A ring between a servo motor's coils and its circuit board, which must guide all wire ends into the board. Datum: the insulator wall's top, where the ring rests, and the shaft axis; mm.

- The wall runs at about 40 to 41.5 from the axis. Its tabs, 3 wide from 40 to 41.4, stand 7 clockwise of the radii at 0°, 90° and 210°.
- Twelve teeth at 30° steps from +x. Seen along each, wires of 1.16 rise at (28.4, −4.3) and (36.2, 7.4).
- Coil crowns rise 0.9 above the datum, at 36.5 to 39.5 out.
- Three thermal switches, 4.4 × 8.5 × 2.8, lie 1.6 below the datum at radius 33.2, at 90°, 120° and 150°. They must be held down. Their 3 mm sleeve rises at 121.5°.
- Soldered lead ends hang from the board at radius 33.3, at 48.5°, 57° and 65.5°.
- Housing bore 90; keep a 48 bore free. Up to 140 °C, potted in resin.

Lowering a board over 24 springy wires at once is the hard step, so the ring does the gathering first. Each wire meets a funnel 3.6 mm wide that narrows to a 1.3 mm hole, and leaves in line with the board.

I mould it in PPS-GF40, which stands the heat, as a flat ring 2 mm thick, 85 mm outside and 50 mm inside. Three notches take the tabs, and their uneven angles allow only one position.

Twelve windows, 3.4 × 8.6 mm, clear the coil crowns. The switches stand 1.2 mm into the ring, so three pockets of that depth leave a 0.8 mm roof that presses them onto the coils. A 3.4 mm hole passes their sleeve. Three 3 mm holes give the soldered lead ends room, so that the board can lie flat.

CAD program (build123d, mm):

```python
"""Lead carrier. Lies between the coils and the board."""

import math
from build123d import *

WINDOW_ANGLES = (57, 123)
TEETH = 12
STACK_L = 76.5
TOOTH_W = 7
YOKE_X = 40
LINER_T = 0.25
LINER_PROUD = 2.5
BASE_PLATE = LINER_PROUD + 0.2  # of the insulator; the ledge above it keeps the liner in place
WIRE = 1.157
WIRE_PITCH = 1.19
OUTER_LANE = 39.15
LAYER_LANES = [range(9, -1, -1), range(8), range(6, -1, -1), range(3)]  # 28 turns in nested layers, stepped to leave 3 between two coils for the needle
CROSSOVERS = [*[0] * 9, 0.9, 1.1, *[0.2] * 6, 1.2, *[0.8] * 3, 0.9, 1.3, 1.3, 2.1, 2.3, 1.5]  # how far each turn lifts over those before it at the lead end
CORE_HALF = TOOTH_W / 2 + LINER_T
FIRST_TOOTH = 60  # phase U begins under the power connector
INSULATOR_WALL = 1.5
INSULATOR_H = 12.1
TAB_W, TAB_ACROSS, TAB_ANGLES = 3, -7, (0, 90, 210)  # unevenly spaced, so that carrier and board go on one way only
CARRIER_T, FUNNEL_D, FUNNEL_H, GUIDE_HOLE, LEAD_ROOM, CROWN_WINDOW = 2, 3.6, 1.4, 1.3, 3, (3.4, 8.6)
BOARD_D = 85
BOARD_BORE = 50
BOARD_T = 1.6
BOARD_TOP = INSULATOR_H + CARRIER_T + BOARD_T
TAIL = BOARD_TOP + 0.6
PAD_R, PHASE_PADS = 33.3, [WINDOW_ANGLES[0] + 8.5 * k for k in (-1, 0, 1)]  # U, V, W
SWITCH, SWITCH_R, SWITCH_ANGLES = (4.4, 8.5, 2.8), 33.2, (90, 120, 150)  # one on a coil of each phase
SWITCH_SEAT = BASE_PLATE + 7.8  # the crown of the third layer, on which it lies
SWITCH_HOLE = 3.4
SLEEVE_ANGLE = SWITCH_ANGLES[1] + 1.5
LOW = (Align.CENTER, Align.CENTER, Align.MIN)


def polar(radius, degrees):
    return radius * math.cos(math.radians(degrees)), radius * math.sin(math.radians(degrees))


def turned(point, degrees):
    """A point (x, y, ...) turned about the origin."""
    c, s = polar(1, degrees)
    return (point[0] * c - point[1] * s, point[0] * s + point[1] * c, *point[2:])


def round_corners(sketch, corners):
    """The sketch with a radius at the vertex nearest to each (x, y, radius)."""
    face = sketch.face()
    for x, y, radius in corners:
        face = face.fillet_2d(radius, [face.vertices().sort_by_distance((x, y, 0))[0]])
    return face


def outline(points, plane=Plane.XY):
    """A face through points (x, y) or (x, y, corner radius)."""
    clockwise = sum(a[0] * b[1] - b[0] * a[1] for a, b in zip(points, [*points[1:], points[0]])) < 0
    with BuildSketch() as sketch:
        Polygon(*[p[:2] for p in (points[::-1] if clockwise else points)], align=None)
    return plane * round_corners(sketch.sketch, [p for p in points if len(p) > 2])


def tab_outline(play=0.0):
    """A tab on the insulator's wall or, with play, the notch that takes it."""
    inner, half = YOKE_X - play, TAB_W / 2 + play
    outer, corner = (BOARD_D / 2 + 1, 0.5) if play else (YOKE_X + INSULATOR_WALL - 0.1, 0.6)
    return [(inner, TAB_ACROSS - half, corner), (outer, TAB_ACROSS - half, corner), (outer, TAB_ACROSS + half, corner), (inner, TAB_ACROSS + half, corner)]


def coil_turns():
    """(x, y, layer) of each turn beside its tooth. No later turn covers the first, so that the start lead gets out."""
    rise = WIRE_PITCH * math.sin(math.radians(60))
    return [(OUTER_LANE - (k + layer % 2 / 2) * WIRE_PITCH, CORE_HALF + WIRE / 2 + layer * rise, layer) for layer, lanes in enumerate(LAYER_LANES) for k in lanes]


def coil_runs():
    """The straight runs of the wire, as (start, end); half circles join them beyond the ends of the liners."""
    backs = [STACK_L + TAIL, *[STACK_L + BASE_PLATE + lift for lift in CROSSOVERS], STACK_L + TAIL]
    return [run for (x, y, _), start, end in zip(coil_turns(), backs, backs[1:]) for run in (((x, -y, start), (x, -y, -BASE_PLATE)), ((x, y, -BASE_PLATE), (x, y, end)))]


def coil_ends():
    """(x, y) of a coil's start and finish."""
    runs = coil_runs()
    return runs[0][0][:2], runs[-1][1][:2]


def coil_holes():
    """(x, y) of the start and the finish of all twelve coils, from the first tooth on."""
    return [[turned(end, FIRST_TOOTH + k * 360 / TEETH) for end in coil_ends()] for k in range(TEETH)]


def board_blank():
    """What lead carrier and board share: the ring, its three notches, and the hole for the thermal switch's sleeve."""
    with BuildSketch() as blank:
        Circle(BOARD_D / 2)
        Circle(BOARD_BORE / 2, mode=Mode.SUBTRACT)
        with Locations(*[Rot(0, 0, angle) for angle in TAB_ANGLES]):
            add(outline(tab_outline(0.1)), mode=Mode.SUBTRACT)
        with Locations(polar(SWITCH_R, SLEEVE_ANGLE)):
            Circle(SWITCH_HOLE / 2, mode=Mode.SUBTRACT)
    return blank.sketch


def switch_places(z):
    return [Location((*polar(SWITCH_R, angle), z), (0, 0, angle)) for angle in SWITCH_ANGLES]


with BuildPart() as carrier:
    extrude(board_blank(), CARRIER_T)
    # funnels gather the 24 coil ends and stand them in line with the board's holes
    with Locations(*[end for coil in coil_holes() for end in coil]):
        Hole(GUIDE_HOLE / 2)
        Cone(FUNNEL_D / 2, GUIDE_HOLE / 2, FUNNEL_H, align=LOW, mode=Mode.SUBTRACT)
    # room for the soldered ends of the phase leads
    with Locations(*[polar(PAD_R, angle) for angle in PHASE_PADS]):
        Hole(LEAD_ROOM / 2)
    # windows for the crowns of the coils
    with BuildSketch():
        with PolarLocations(YOKE_X - LINER_T - CROWN_WINDOW[0] / 2, TEETH):
            RectangleRounded(*CROWN_WINDOW, 0.8)
    extrude(amount=CARRIER_T, mode=Mode.SUBTRACT)
    # pockets that hold the thermal switches down on the end turns
    with Locations(*switch_places(SWITCH_SEAT - INSULATOR_H)):
        Box(SWITCH[0] + 0.1, SWITCH[1] + 0.1, SWITCH[2], align=LOW, mode=Mode.SUBTRACT)

result = carrier.part
```
